This is the rear panel of a plug-in motor starter drawer; it carries all the gear and joins the side plates, whose outer faces are 278 mm apart and which are 387 mm long. Places are (x, y) in mm from one corner, x across the 278 mm, and everything in front is fixed from the front: M4 for the side plates at x 9 and 269, y 15, 65, 322 and 372, for fuses at (87, 196) and (179, 196), and for terminals at (246, 191) and (246, 317); M5 for the breaker's platform at (114, 20), (69, 153) and (159, 153), the starter on 144 × 60 about (133, 286), the transformer on 54 × 78 about (225, 120), and earth wires at (198, 360), (233, 30) and (253, 30). Behind sit an insulator, with M5 screws at (26, 155.4) and (26, 231.6) and 19.5 mm bushes passing through at x 40.5, y 117.3, 193.5 and 269.7, and an earth contact with M5 bolts at (26, 345.9) and (60, 345.9). It carries a 12.6 kg unit and about 150 N of plugging force, indoors; 2,000 a year.

Everything in front is fixed from the front, so its screws must hold without nuts behind the pan. I use 2 mm DC01 steel, turret punched, and draw the 12 M4 and 14 M5 holes out into collars 1.3 mm high. That gives 3.3 mm of thread: over four turns in M4, and four in M5.

The collars point backward, so the front stays flat. The insulator and earth contact have 5.5 mm clearance holes, and the bushes pass through 20.1 mm holes, 0.3 mm clear all round.

A flat sheet would bend between the side plates as the unit is pushed home. Both 278 mm edges are therefore folded back into legs 24 mm deep, with their free corners rounded to 6 mm. The pan is painted, with threads and earth seats masked so that the earth path is metal to metal.

The model, in CadQuery:

```python
"""Back pan. Its front face is z = 0 and its back is toward -z; the corner from which the brief measures is at x = -128, y = 0."""

import cadquery as cq

HEAVY_T, HEAVY_R = 2, 2  # sheet thickness, inside bend radius
CLEAR_5 = 5.5
COLLAR_H = 1.3  # of a hole that is drawn out and tapped
PLAY = 0.3
TOP_X, BOTTOM_X, FRAME_L = -128, 150, 387
LEG_H, LEG_CORNER = 24, 6
LIP_SCREW = 9
PAN_SCREW_Y = (15, 65, FRAME_L - 65, FRAME_L - 15)
DOOR_AT = (0, -11)  # middle of the door's hinge edge; the starter sits level with the reset hole in the door
RESET_AT = (25, 297)
PLATFORM_X = -14
PLATFORM_Y = 29
PLATFORM_L = 115
FOOT = 18
FOOT_PITCH = 90
BREAKER_AT = (-19, PLATFORM_Y + PLATFORM_L / 2)
STAB_AT, BUS_PITCH = (-102, FRAME_L / 2), 76.2
BUSH_X = 14.5
BUSH_D = 19.5
BUSHES = [(BUSH_X, k * BUS_PITCH) for k in (-1, 0, 1)]
STAB_SCREWS = [(0, k * BUS_PITCH / 2) for k in (-1, 1)]
EARTH_JAW_AT = (-85, STAB_AT[1] + 2 * BUS_PITCH)
EARTH_PITCH = 34
STARTER_AT = (5, DOOR_AT[1] + RESET_AT[1])
STARTER_BOLTS = (144, 60)
TRANSFORMER_AT = (97, 120)
TRANSFORMER_BOLTS = (54, 78)
FUSES_AT = (5, 196)
FUSE_SCREWS = 92
TERMINALS_AT = (118, 254)
TERMINAL_SCREWS = 126
PAN_EARTHS = [(70, 360), (105, 30), (125, 30)]


def shifted(centre, points):
    return [(centre[0] + x, centre[1] + y) for x, y in points]


def corners(centre, dx, dy):
    return shifted(centre, [(i * dx / 2, j * dy / 2) for i in (-1, 1) for j in (-1, 1)])


PLATE_SCREWS = [(x, y) for x in (TOP_X + LIP_SCREW, BOTTOM_X - LIP_SCREW) for y in PAN_SCREW_Y]
PLATFORM_BOLTS = [
    (PLATFORM_X + x, BREAKER_AT[1] + side * (PLATFORM_L + FOOT) / 2)
    for x, side in ((0, -1), (-FOOT_PITCH / 2, 1), (FOOT_PITCH / 2, 1))
]
GEAR_BOLTS = corners(STARTER_AT, *STARTER_BOLTS) + corners(TRANSFORMER_AT, *TRANSFORMER_BOLTS)
BLOCK_SCREWS = shifted(FUSES_AT, [(k * FUSE_SCREWS / 2, 0) for k in (-1, 1)]) + shifted(
    TERMINALS_AT, [(0, k * TERMINAL_SCREWS / 2) for k in (-1, 1)]
)
PAN_M4, PAN_M5 = PLATE_SCREWS + BLOCK_SCREWS, PLATFORM_BOLTS + GEAR_BOLTS + PAN_EARTHS
STAB_NUTS = shifted(STAB_AT, STAB_SCREWS) + shifted(EARTH_JAW_AT, [(k * EARTH_PITCH / 2, 0) for k in (-1, 1)])


def collars(d, t, places):
    """Holes drawn out to collars and tapped; the places lie on the sheet's back face."""
    return cq.Workplane("XY", origin=(0, 0, -t)).pushPoints(places).circle((d + t) / 2).extrude(-COLLAR_H)


length = BOTTOM_X - TOP_X
inside = (
    cq.Workplane("XY", origin=(TOP_X, HEAVY_T, -LEG_H))
    .box(length, FRAME_L - 2 * HEAVY_T, LEG_H - HEAVY_T, centered=False)
    .edges("|X and >Z")
    .fillet(HEAVY_R)
)
pan = (
    cq.Workplane("XY", origin=(TOP_X, 0, -LEG_H))
    .box(length, FRAME_L, LEG_H, centered=False)
    .edges("|X and >Z")
    .fillet(HEAVY_R + HEAVY_T)
    .cut(inside)
    .edges("|Y and <Z")
    .fillet(LEG_CORNER)
)

for d, places in ((4, PAN_M4), (5, PAN_M5)):  # all gear is screwed on from the front
    pan = pan.union(collars(d, HEAVY_T, places))

for d, places in (
    (4, PAN_M4),
    (5, PAN_M5),
    (CLEAR_5, STAB_NUTS),
    (BUSH_D + 2 * PLAY, shifted(STAB_AT, BUSHES)),
):
    pan = pan.cut(cq.Workplane("XY").pushPoints(places).circle(d / 2).extrude(-LEG_H))

result = pan
```
